This is the lower half of the body of a two-wheeled cat toy, which hangs from its axle. Datum: middle of the axle; x forward, y along the axle, z up. Sizes in mm.

- Floor at z −32.5; keep 4 clear. Wheels start at |y| 23.2.
- Upper shell: meets at z 0, radius 27.4 at mid-body. Its four screw bosses end at (±16.5, ±12, 9.6); screws 2 × 8, driven from below.
- Two gearboxes drop in from above: drums 49.8 across, flanges at |y| 16 to 17.5. Flange ears beyond |x| 25.6 reach down to z −3 and pass on 37 mN m.
- Ballast, 50 g: screws at (0, ±7.5), seat z −18.
- Circuit board: underside z −2.6, screws at (19.9, 5.35) and (−15.3, −4.4).
- Front button, 10.2 across, and rear USB-C plug, 12.35 × 6.5, both centred on z 0. The button's flange, 11.8 × 11.2, lies at x 23.7 to 24.9; its tail, 1.2 thick, runs at y 0 under the board, back to x 18.
- Indoor use, 0.8 m drops; 100,000 a year.

Every fitted part enters from above or below, so one moulding with a straight pull can hold it all. ABS is tough and takes thread-forming screws.

- The wall is 1.6 mm, with 1.5 mm at the ends, and thins to 1.3 mm at the bottom near |y| 12. The belly's 27.4 mm radius leaves 5.1 mm to the floor.
- Each end has a half-round opening of 25 mm radius for a gearbox drum.
- Grooved ribs take the flange ears with 0.05 mm play a side. Only the ear that is pressed down bears on its groove. Its lever is about 26.6 mm, so it takes 37 / 26.6 = 1.4 N of the motor's reaction.
- Four hollow posts rise to z 9.6. Their 4.4 mm wells let a short screw seat at z 8 and still bite 6.4 mm into the upper bosses.
- Bosses of 4.2 mm carry the ballast and the board.
- A lip 1.2 mm high aligns the seam, and stops short of the charging port.
- Half the button's hole and half the port lie in this piece, so neither needs a slide.

The part in build123d (millimetres):

```python
"""Lower shell."""

import functools
import math
from build123d import *

wall = 1.6
draft, rib_draft, lead_in = 1.0, 0.6, 0.3
belt_r = 27.4
crease, shoulder, crown, brim = (26.3, 10.7), (36.7, 25.6), (37.3, 35), (34.2, 52)  # (radius, y) of the body's outline
crease_blend, shoulder_blend = 2, 8
belly_deep, body_end, end_wall = 27.1, 19.6, 1.5
fender_edge = 0.6
lip_high, lip_half = 1.2, 15.5
button_d, button_flange, button_seat = 10.2, (11.8, 11.2), 24.9
key_gap, key_travel = 0.3, 0.2  # the button stands clear of its switch, so that no scatter holds it pressed
key_stroke = key_gap + key_travel
button_back, button_play, button_spare = button_seat - 1.2, 0.12, 0.3  # its stops stand that far past the click
tail_thick = 1.2
tail_guide = 18.9
usb_mouth, usb_window, port_half = -26.3, (9.4, 3.7), 7.4  # USB-C receptacle
usb_recess, usb_corner = (12.8, 7), 0.6  # for the largest USB-C overmould, 12.35 by 6.5
screw_pilot, screw_clear, boss_d, well_d = 1.6, 2.3, 4.2, 4.4  # for thread-forming screws 2 x 8
shell_screws = [(sx * 16.5, sy * 12) for sx in (1, -1) for sy in (1, -1)]
shell_screw_seat, post_top, post_draft = 8, 9.6, 0.85
rib_thick = 1.2
ear_x = 25.6
ear_low = -3
ear_play = 0.05
ballast_boss = -18
ballast_screws = [(0, sy * 7.5) for sy in (1, -1)]
board_z = -2.6
board_screws = [(19.9, 5.35), (-15.3, -4.4)]
flange_z = 16
floor_z = 17.5
case_r = 24.9
ON = (Align.CENTER, Align.CENTER, Align.MIN)


def tan(degrees):
    return math.tan(math.radians(degrees))


def post(at, d, root, tip, lean=rib_draft):
    """A round post or core pin along z, d across at its tip, which widens toward its root."""
    high = abs(tip - root)
    return Solid.make_cone(d / 2 + high * tan(lean), d / 2, high, Plane((*at, root), z_dir=(0, 0, tip - root)))


def bore(at, d, mouth, floor, lean=0.0):
    """A hole along z, d across at its floor, with a lead-in at its mouth."""
    r, inward = d / 2 + abs(floor - mouth) * tan(lean), math.copysign(lead_in, floor - mouth)
    rim = [(0, mouth), (r + lead_in, mouth), (r, mouth + inward), (d / 2, floor), (0, floor)]
    return Solid.revolve(Face(Wire.make_polygon([(x, 0, z) for x, z in rim])), 360, Axis.Z).translate((*at, 0))


def pilots(places, mouth, deep):
    """Drafted holes for the thread-forming screws."""
    return [bore(at, screw_pilot - 0.1, mouth, mouth + deep, rib_draft) for at in places]


def prism(outline, root, tip, lean=rib_draft):
    """A convex outline drawn along z from its root, where it has its size, narrowing toward its tip."""
    face = outline.face().translate((0, 0, root))
    face = face if face.normal_at().Z * (tip - root) > 0 else -face
    return Solid.extrude_taper(face, (0, 0, tip - root), lean)


def fin(at, size, root, tip, lean=0.5):
    """A rib along z that has its size at its tip, and widens toward its root."""
    return prism(oblong(at, grown(size, abs(tip - root) * tan(lean))), root, tip, lean)


def oblong(at, size, corner=0.0):
    with BuildSketch() as sketch, Locations(at):
        if corner >= min(size) / 2:
            SlotOverall(*size)
        elif corner:
            RectangleRounded(*size, corner)
        else:
            Rectangle(*size)
    return sketch.sketch


def grown(size, by):
    return size[0] + 2 * by, size[1] + 2 * by


def edges_on(part, *solids):
    """The edges of a part that lie on the faces of all these solids."""
    shells = [Compound(solid.shells()) for solid in solids]
    return part.edges().filter_by(lambda e: all(shell.distance_to(e @ 0.5) < 0.001 for shell in shells))


@functools.cache
def skin_outline(inset=0.0):
    """Half the body's section through the axle: the belt, two flares and two fenders."""
    other = lambda p: (p[0], -p[1])
    with BuildSketch() as sketch:
        with BuildLine():
            ThreePointArc(other(crease), (belt_r, 0), crease)
            for flip in (other, tuple):
                Line(flip(crease), flip(shoulder))
                ThreePointArc(flip(shoulder), flip(crown), flip(brim))
            Polyline(brim, (-10, brim[1]), (-10, -brim[1]), other(brim))
        make_face()
        for corner, radius in ((crease, crease_blend), (shoulder, shoulder_blend)):
            fillet(sketch.vertices().filter_by(lambda v: abs(abs(v.Y) - corner[1]) < 0.01), radius)
        if inset:
            offset(amount=-inset, kind=Kind.INTERSECTION)
        split(bisect_by=Plane.YZ, keep=Keep.TOP)
    smooth = lambda e: Edge.make_spline([e @ (k / 8) for k in range(9)], [e % 0, e % 1])
    return Face(Wire([smooth(e) if e.geom_type == GeomType.CIRCLE else e for e in sketch.edges()]))


@functools.cache
def skin(side, inset=0.0):
    """The solid body above (1) or below (-1) the axle, that far under its outer face."""
    return Solid.revolve(skin_outline(inset), 180, Axis((0, 0, 0), (0, -side, 0)))


def half_ellipse(wide, deep, plane):
    return Edge.make_ellipse(wide, deep, plane, 180, 360)


@functools.cache
def belly(inset=0.0):
    """The solid body below the axle, that far under its outer face. Its flares die out toward the bottom, which clears the floor by 5."""
    flare = skin_outline(inset).edges().filter_by(GeomType.LINE).filter_by(lambda e: e.center().X > crease[0]).sort_by(Axis.Y)[-1]
    near, far = flare.vertices().sort_by(Axis.Y)
    arcs = [half_ellipse(v.X, deep, Plane.XZ.offset(-v.Y)) for v, deep in ((near, near.X), (far, belly_deep - inset))]
    with BuildPart() as part:
        add(Solid.make_loft([Wire([arc, Edge.make_line(arc @ 1, arc @ 0)]) for arc in arcs], ruled=True))
        mirror(about=Plane.XZ)
        add(skin(-1, inset) & Solid.make_box(80, 2 * near.Y, 40).translate((-40, -near.Y, -40)))
    return part.part


def between_ends(inset=0.0):
    """The lower shell's length along the axle, with its draft."""
    return prism(oblong((0, 0), (90, 2 * (body_end - inset))), 0, -40, draft)


@functools.cache
def shell_windows(out=30):
    """The button's hole in front and the charging port behind, each split by the seam."""
    with BuildPart() as part:
        with BuildSketch(Plane.YZ.offset(button_back)):
            Circle(button_d / 2 + button_play)
        extrude(amount=out - button_back)
        with BuildSketch(Plane.YZ.offset(-button_back)):
            SlotOverall(*usb_window)
        extrude(amount=button_back - out)
        with BuildSketch(Plane.YZ.offset(usb_mouth - 0.1)):
            RectangleRounded(*usb_recess, usb_corner)
        extrude(amount=-usb_mouth + 0.1 - out)
    return part.part


def port_wall(root):
    """What thickens a shell's wall behind the charging port's recess."""
    return prism(oblong((usb_mouth, 0), (1.8, 2 * port_half)), root, 0)


def lap(outer, inner, half, high, port):
    """The strip of the seam between two depths under the skin, standing up from it. It stops short of the charging port."""
    with BuildPart() as part:
        with BuildSketch():
            add(skin_outline(outer))
            add(skin_outline(inner), mode=Mode.SUBTRACT)
            with Locations((25, 0)):
                Rectangle(30, 2 * half, mode=Mode.INTERSECT)
        extrude(amount=high, dir=(0, 0, 1))
        mirror(about=Plane.YZ)
        with Locations((usb_mouth, 0)):
            Box(10, 2 * port, 10, mode=Mode.SUBTRACT)
    return part.part


def button_stops(side):
    """Two cheeks beside the button's flange and two stops behind its corners, alike in the upper (1) and the lower (-1) shell."""
    cheek, stop, root, tip = button_flange[0] / 2 + 0.2, button_back - key_stroke - button_spare, side * 15, -side * board_z
    ribs = [((stop + 1.3, cheek + rib_thick / 2), (5, rib_thick)), ((stop - rib_thick / 2, cheek - 0.5), (rib_thick, 3))]
    return [fin((x, sy * y), size, root, tip) for (x, y), size in ribs for sy in (1, -1)]


def across_flange(points, start, end):
    """An outline (y, z) at the left gear case's flange, drawn along x, and its like on the right."""
    with BuildPart() as part:
        with BuildSketch(Plane.YZ.offset(start)):
            Polygon(*points, align=None)
        extrude(amount=end - start, dir=(1, 0, 0))
        mirror(about=Plane.XZ)
    return part.part


def ear_grooves():
    """Ribs of the lower shell whose grooves take the flanges' ears: they keep each gearbox upright and clocked, and take the motor's reaction."""
    near, far = flange_z - ear_play, floor_z + ear_play
    groove = [(near, ear_low), (far, ear_low), (far, -lead_in), (far + lead_in, 0), (near - lead_in, 0), (near, -lead_in)]
    with BuildPart() as part:
        add([fin((sx * (ear_x + 1), sy * (flange_z - 0.5)), (rib_thick + 0.2, 6), -14, 0) for sx in (1, -1) for sy in (1, -1)])
        add(across_flange(groove, -35, 35), mode=Mode.SUBTRACT)
    return part.part


def tail_notch():
    """The wall under the board in whose notch the button's tail slides."""
    low = -button_flange[1] / 2 - button_play
    with BuildPart() as part:
        add(fin((tail_guide, 0.5), (rib_thick, 8), -20, board_z))
        with BuildSketch(Plane.YZ.offset(tail_guide)):
            half = tail_thick / 2 + button_play
            side = [(half, low), (half, board_z - lead_in), (half + lead_in, board_z)]
            Polygon(*side, *((-y, z) for y, z in reversed(side)), align=None)
        extrude(amount=rib_thick, both=True, mode=Mode.SUBTRACT)
    return part.part


def shell_wells(grow=0.0):
    """The four screw wells in the underside"""
    return [post(at, well_d + 2 * grow, -32, shell_screw_seat + grow, post_draft) for at in shell_screws]


def gearbox_openings(out=25):
    return [Solid.make_cylinder(case_r + 0.1, out - flange_z, Plane((0, sy * flange_z, 0), z_dir=(0, sy, 0))) for sy in (1, -1)]


with BuildPart() as part:
    add(belly())
    add(between_ends(), mode=Mode.INTERSECT)
    fillet(edges_on(part, belly(), between_ends()).filter_by(lambda e: (e @ 0.5).Z < -0.1), fender_edge)
    with BuildPart(mode=Mode.SUBTRACT):
        add(belly(wall))
        add(between_ends(end_wall), mode=Mode.INTERSECT)
    add(gearbox_openings(), mode=Mode.SUBTRACT)
    with BuildPart():  # posts, bosses and ribs
        add([post(at, well_d + 2.1, -28, post_top, post_draft) for at in shell_screws])
        add([post(at, boss_d, -26, board_z) for at in board_screws])
        add([post(at, boss_d, -belt_r, ballast_boss) for at in ballast_screws])
        add([port_wall(-6), ear_grooves(), tail_notch(), *button_stops(-1)])
        add([prism(oblong((x, math.copysign(flange_z - 1.05, y)), (rib_thick, 2)), -23, -13, 0.5) for x, y in shell_screws])
        add([prism(oblong((-24, sy * 2), (5, rib_thick)), -15, board_z, 0.5) for sy in (1, -1)])
        add(belly(wall / 2) + Solid.make_box(50, 40, 12).translate((-25, -20, 0)), mode=Mode.INTERSECT)
    add(lap(wall / 2 + 0.08, wall, lip_half, lip_high, port_half + 0.5))
    add(shell_wells(), mode=Mode.SUBTRACT)
    with Locations([(*at, shell_screw_seat) for at in shell_screws]):
        Cylinder(screw_clear / 2, 2, align=ON, mode=Mode.SUBTRACT)
    add(pilots(board_screws, board_z, -8.5) + pilots(ballast_screws, ballast_boss, -7.3), mode=Mode.SUBTRACT)
    add(shell_windows(), mode=Mode.SUBTRACT)

result = part.part
```
